Design the shaft that carries a mower's drive wheel and takes its torque from a gearmotor. Measure outward from the gearbox face.

- Gearmotor shaft: 12 mm, ending at 24 mm, with a 4 × 4 key from 6 to 22. The gearbox pilot stands 2 mm proud.
- Two 6002 bearings (15 mm bore) at 32 to 41 and 54 to 63 mm, with a loose spacer between their inner rings. Both rings go on from the outer end.
- Lip seal for a 15 mm shaft at 67 to 74 mm.
- Wheel hub at 76 to 93 mm, held by a locking bush, 15 mm bore, at 76 to 95 mm.
- The housing bore is 32 mm, and 28 mm between the bearings.
- Loads: 12 N m peak; 400 N radially at 90 mm; 70 N sideways at the tread, 125 mm from the axis.
- Wet grass outside the seal. 2,400 a year.

Rust under the seal lip would ruin it, so the axle is stainless 303, turned from bar against a centre.

The inner end is 20 mm across, to hold the reamed 12 mm bore and its 4 mm keyway with about 2 mm of wall left. The bore is blind, and a keyway that ended against solid metal would leave a slotting tool nowhere to run out. So it opens into a relief groove 16.5 mm across, from 25 to 28 mm. At 16 mm the groove would fall 0.1 mm short of the keyway's corners, which lie at 16.1 mm; at 16.5 mm it clears them and leaves 1.75 mm of wall. The step at 32 mm is the shoulder for the first bearing. The journal is 15.01 mm for a light press fit. From 63.5 mm outward it is 14.98, so the rings slide freely over the seal's track. A circlip groove at 63.1 mm keeps the bearings and spacer on.

The groove, 14.3 mm across, is the weak section. Bending there is 400 × 26.4 + 70 × 125 = 19,300 N mm, or 67 MPa; torsion adds 21 MPa. Together that is about 76 MPa, a third of the yield strength. But the axle turns, so the bending reverses, and the groove's sharp corners raise it about 2.5 times, to 170 MPa. Turned 303 endures about 200 MPa, so the groove holds even if every turn brings the full load, with little to spare.

The key bears on 1.5 × 16 mm: 2,000 N / 24 mm² = 83 MPa.

The part in build123d (millimetres):

```python
"""Axle."""

import math
from build123d import *

tan = lambda degrees: math.tan(math.radians(degrees))
AXLE = [(20, 4, 32), (15.01, 32, 63.5), (14.98, 63.5, 95)]  # journal 15 k6; seal's track 14.973 to 14.987, so that the rings, 14.992 at least, pass freely
AXLE_BORE, AXLE_GROOVE = (12, 4, 28), (14.3, 63.1, 64.2)


def rounded(corners):
    """A polygon of (u, v, corner radius)."""
    points = [c[:2] for c in corners]
    area = sum(a[0] * b[1] - a[1] * b[0] for a, b in zip(points, points[1:] + points[:1]))
    with BuildSketch(mode=Mode.PRIVATE) as s:
        Polygon(*(points if area > 0 else points[::-1]), align=None)
        for u, v, *r in corners:
            if r and r[0]:
                fillet(s.vertices().sort_by_distance((u, v, 0))[0], r[0])
    return s.sketch


def stepped(rows, c=0.5, inside=False):
    """The (radius, z) outline of turned steps, with a chamfer c on each corner that stands out."""
    s, points = -1 if inside else 1, []
    for k, (d, z0, z1) in enumerate(rows):
        proud = lambda j: not 0 <= j < len(rows) or s * (d - rows[j][0]) > 2.2 * c
        points += [(d / 2 - s * c, z0), (d / 2, z0 + c)] if proud(k - 1) else [(d / 2, z0)]
        points += [(d / 2, z1 - c), (d / 2 - s * c, z1)] if proud(k + 1) else [(d / 2, z1)]
    return points


def section(points):
    """A half section of (radius, z), to be revolved about z."""
    return Plane.XZ * rounded(points)


def turned(rows, bore=None, c=0.5):
    return section(stepped(rows, c) + (stepped(bore, c, True)[::-1] if bore else [(0, rows[-1][2]), (0, rows[0][1])]))


def tube(bore, outside, z0, z1):
    return section([(bore / 2, z0), (outside / 2, z0), (outside / 2, z1), (bore / 2, z1)])


def drilled(d, z0, z1):
    """A blind hole from z0 to z1, with the drill's point."""
    return section([(0, z0), (d / 2, z0), (d / 2, z1), (0, z1 + math.copysign(d / 2 / tan(59), z1 - z0))])


KEYWAY = (4, 7.8, 26)  # DIN 6885 for a 12 mm shaft: width, from the axis, end (within the relief)
KEYWAY_RELIEF = (16.5, 25, 28)  # the slotting tool runs out here: diameter, from, to

with BuildPart() as p:
    revolve(turned(AXLE), Axis.Z)
    revolve(drilled(*AXLE_BORE), Axis.Z, mode=Mode.SUBTRACT)
    revolve(section([(0, AXLE_BORE[1]), (6.5, AXLE_BORE[1]), (6, AXLE_BORE[1] + 0.5), (0, AXLE_BORE[1] + 0.5)]), Axis.Z, mode=Mode.SUBTRACT)
    revolve(tube(AXLE_GROOVE[0], 20, *AXLE_GROOVE[1:]), Axis.Z, mode=Mode.SUBTRACT)
    revolve(tube(0, *KEYWAY_RELIEF), Axis.Z, mode=Mode.SUBTRACT)
    Box(KEYWAY[1], KEYWAY[0], KEYWAY[2], align=(Align.MIN, Align.CENTER, Align.MIN), mode=Mode.SUBTRACT)

result = p.part
```
